The hull of an underwater vehicle narrows toward its tail. Design the shell for this stretch, 340 mm long, with stations counted from its front face and angles from starboard toward the top.

In front it goes over a ring: 307.85 mm for 19 mm, then 303.92 mm with two O-rings, 50 mm deep in all. Six radial M8 countersunk screws lie at station 12, every 60° from 0°, and a 6 mm pin at 30° clocks the joint. The skin there is 324 mm across. Behind follows a cone whose skin begins at 267 mm with a slope of 19.4°. Its 211.92 mm spigot, with two O-rings, enters 30 mm. It is held by eight M6 on a 236 mm circle, evenly spaced from 22.5°, which reach 11 mm in, and a 6 mm dowel on the same circle at 0°, which stands 22 mm out of the cone. Machinery 208 mm across comes in with the cone. A 28 mm zinc anode is fixed by one M5 at station 130, at 45°. Pressure is 2.01 MPa; ten a year, and the lathe swings only 280 mm.

At 324 mm the shell is over the lathe's swing, and milled from solid it would start as a 76 kg billet. Ten a year justify a sand pattern, so it is cast in A356, and only the joints and the anode's seat are milled.

The wall is 14 mm. Hoop stress is 2.01 × 324 / (2 × 14) = 23 MPa, low for the alloy. The core leaves 296 mm inside, so the 304 mm seal bore has 4 mm a side to clean up a shifted core.

One arc of 500 mm radius, starting at station 174, meets both the cylinder and the cone's slope without a kink.

The front bore is stepped, 308 mm for the screws and 304 for the seals, so the O-rings pass the screw holes untouched. At the back the wall thickens inward to a flange with a 212 mm bore. This takes the spigot, lets the machinery through with 2 mm a side, and has metal for the M6 threads. Two slots at the after rim take levers.

The part in CadQuery (millimetres):

```python
"""Tail shell.

Z counts in millimetres aft of the vehicle's nose, so the shell's front face lies at 2310. X points to starboard and Y up.
"""

import math
import cadquery as cq

HULL_D = 324
HULL_R = HULL_D / 2
WALL = 14  # sets how deep the notch and the joint screws' holes are cut
CAST_WALL = 14  # the shell's own wall, for 200 m of water; a casting, as it is over the lathe's swing
SEAMS = (300, 1150, 1750, 2300)  # middle of each joint ring
BAND = 20  # the strip of a ring that shows between two sections
JOINT_D = 304
SPIGOT = 50
JOINT_DEPTH = SPIGOT + 2
JOINT_ANGLES = range(0, 360, 60)
LAND_D = 308
LAND = 19
LAND_DEPTH = LAND + 0.5
SEAL_RAMP, BORE_RAMP, RAMP_BLEND = 20, 15, 6  # degrees, from that step to the sealing bore and from there to the section's own
JOINT_SCREW_AT = 12  # from a section's end
JOINT_SCREW = (8, 25)
CLOCK_PIN = (6, 16)
CLOCK_ANGLE = 30
NOTCH_W, NOTCH_MOUTH = CLOCK_PIN[0] + 0.2, 9
PRY_D, PRY_T, PRY_DEEP = 20, 4, 7  # slots at top and keel of the after rim, for two levers
SINK = 0.4  # countersunk heads lie this far under the curved skin
LEAD_IN = 1.2  # width of the 30 degree chamfers that O-rings pass
TOP_SIDE = 90
PORT_SEAT = 161
PORT_SEAT_D = 29
PORT_ANGLE = 45  # where the anode lies, midway between starboard and top
ANODE_X = 2440  # on a bare seat
ANODE_T = 9.5
ANODE_SCREW = (5, 16)
TAIL_START, TAPER_X, TAPER_R = SEAMS[3] + BAND / 2, 2484, 500
CONE_X = 2650
CONE_SPIGOT_D = 212
CONE_SPIGOT = 30
CONE_SCREW = (6, 25)
CONE_SCREWS = 8
CONE_SCREW_R = 118
CONE_SCREW_SEAT = 14
CONE_SCREW_START = 22.5
CONE_DOWEL, CONE_DOWEL_SEAT = (6, 32), 10  # to starboard among the screws; finds its hole before the O-rings grip
CONE_FRONT = CONE_X - CONE_SPIGOT
PITCH = {3: 0.5, 4: 0.7, 5: 0.8, 6: 1, 8: 1.25}
CLEAR = {3: 3.4, 4: 4.5, 5: 5.5, 6: 6.6, 8: 9}
CORE = {3: 2.5, 4: 3.3, 5: 4.2, 6: 5, 8: 6.8}
SUNK_HEAD = 2.24  # ISO 10642, in diameters
TAN30 = math.tan(math.radians(30))


def spoke(z, angle, r=0):
    """In a hull piece: Z points outward at that angle, X aft."""
    way = cq.Vector(math.cos(math.radians(angle)), math.sin(math.radians(angle)), 0)
    return cq.Workplane(cq.Plane(origin=way * r + cq.Vector(0, 0, z), xDir=(0, 0, 1), normal=way))


def skin_r(x, inset=0):
    """The tapering tail's radius at a station, or that of a surface that lies inset under its skin."""
    return HULL_R - TAPER_R + math.sqrt((TAPER_R - inset) ** 2 - (x - TAPER_X) ** 2)


def half(*points):
    """A half section of (radius, height) corners, revolved about Z."""
    return cq.Workplane("XZ").polyline(points).close().revolve(360, (0, 0, 0), (0, 1, 0))


def tap_depths(d, engaged):
    """Depth of the thread and of the core hole for a screw that goes in so far."""
    return round(engaged + 1.6 * PITCH[d], 1), round(engaged + 3.3 * PITCH[d], 1)


def tapped(places, d, engaged):
    thread, drilled = tap_depths(d, engaged)
    return places.cboreHole(CORE[d], d, thread, drilled)


def ramp(step, degrees):
    """Length of a cone that makes that step in diameter."""
    return step / 2 / math.tan(math.radians(degrees))


def joint_end(body, z):
    """Bores a section's front end for the ring, notches it and countersinks its screws."""
    land, r, inner = LAND_D / 2, JOINT_D / 2, HULL_R - CAST_WALL
    seal, end = LAND_DEPTH + ramp(LAND_D - JOINT_D, SEAL_RAMP), JOINT_DEPTH + ramp(JOINT_D - 2 * inner, BORE_RAMP)
    bore = [(0, 0), (land + LEAD_IN, 0), (land, LEAD_IN / TAN30), (land, LAND_DEPTH), (r, seal), (r, JOINT_DEPTH), (inner, end), (0, end)]
    plug = (
        half(*[(a, z + deep) for a, deep in bore])
        .edges("%CIRCLE")
        .filter(lambda e: round(e.Center().z - z, 3) in (LAND_DEPTH, JOINT_DEPTH))
        .fillet(RAMP_BLEND)
    )
    side = [(0, NOTCH_MOUTH / 2), ((NOTCH_MOUTH - NOTCH_W) / 2, NOTCH_W / 2), (LAND, NOTCH_W / 2)]
    notch = (
        spoke(z, CLOCK_ANGLE, HULL_R)
        .polyline(side + [(x, -y) for x, y in side[::-1]])
        .close()
        .extrude(WALL, both=True)
    )
    body = body.cut(plug).cut(notch)

    # the ISO 10642 heads end SINK under the skin; the cutter starts above it
    d, above = JOINT_SCREW[0], 1
    for a in JOINT_ANGLES:
        body = body.copyWorkplane(spoke(z + JOINT_SCREW_AT, a, HULL_R - SINK + above)).cskHole(
            CLEAR[d], SUNK_HEAD * d + 2 * above, 90, depth=WALL + 1 + above
        )
    return body


def anode_seat(body):
    seat = spoke(ANODE_X, PORT_ANGLE, PORT_SEAT)
    body = body.cut(seat.circle(PORT_SEAT_D / 2).extrude(3))
    return tapped(body.copyWorkplane(seat), ANODE_SCREW[0], ANODE_SCREW[1] - ANODE_T)


def tail_section(inset, front, end):
    """The solid within the tail's skin, or within a surface that lies inset under it."""
    middle = (TAPER_X + end) / 2
    return (
        cq.Workplane("XZ")
        .moveTo(0, front)
        .lineTo(HULL_R - inset, front)
        .lineTo(HULL_R - inset, TAPER_X)
        .threePointArc((skin_r(middle, inset), middle), (skin_r(end, inset), end))
        .lineTo(0, end)
        .close()
        .revolve(360, (0, 0, 0), (0, 1, 0))
    )


def tail_room(front):
    return tail_section(CAST_WALL, front, CONE_FRONT).faces(">Z").edges().fillet(10)


CONE_DOWEL_HOLE = (CONE_DOWEL[0] + 0.2, CONE_DOWEL[1] - CONE_DOWEL_SEAT + 1)
CONE_DOWEL_MOUTH = 8

r = CONE_SPIGOT_D / 2
rim = cq.Workplane("XY", origin=(0, 0, CONE_X))

shell = (
    tail_section(0, TAIL_START, CONE_X)
    .cut(tail_room(TAIL_START))
    .cut(half((0, CONE_FRONT), (r, CONE_FRONT), (r, CONE_X - LEAD_IN / TAN30), (r + LEAD_IN, CONE_X), (0, CONE_X)))
)
shell = joint_end(shell, TAIL_START)
shell = tapped(
    shell.copyWorkplane(rim).polarArray(CONE_SCREW_R, CONE_SCREW_START, 360, CONE_SCREWS),
    CONE_SCREW[0],
    CONE_SCREW[1] - CONE_SCREW_SEAT,
)
shell = (
    shell.copyWorkplane(rim)
    .pushPoints([(CONE_SCREW_R, 0)])
    .cskHole(CONE_DOWEL_HOLE[0], CONE_DOWEL_MOUTH, 90, depth=CONE_DOWEL_HOLE[1])
    .copyWorkplane(rim)
    .polarArray(skin_r(CONE_X) - PRY_DEEP + PRY_D / 2, TOP_SIDE, 360, 2)
    .hole(PRY_D, PRY_T)
)
shell = anode_seat(shell)

result = shell
```
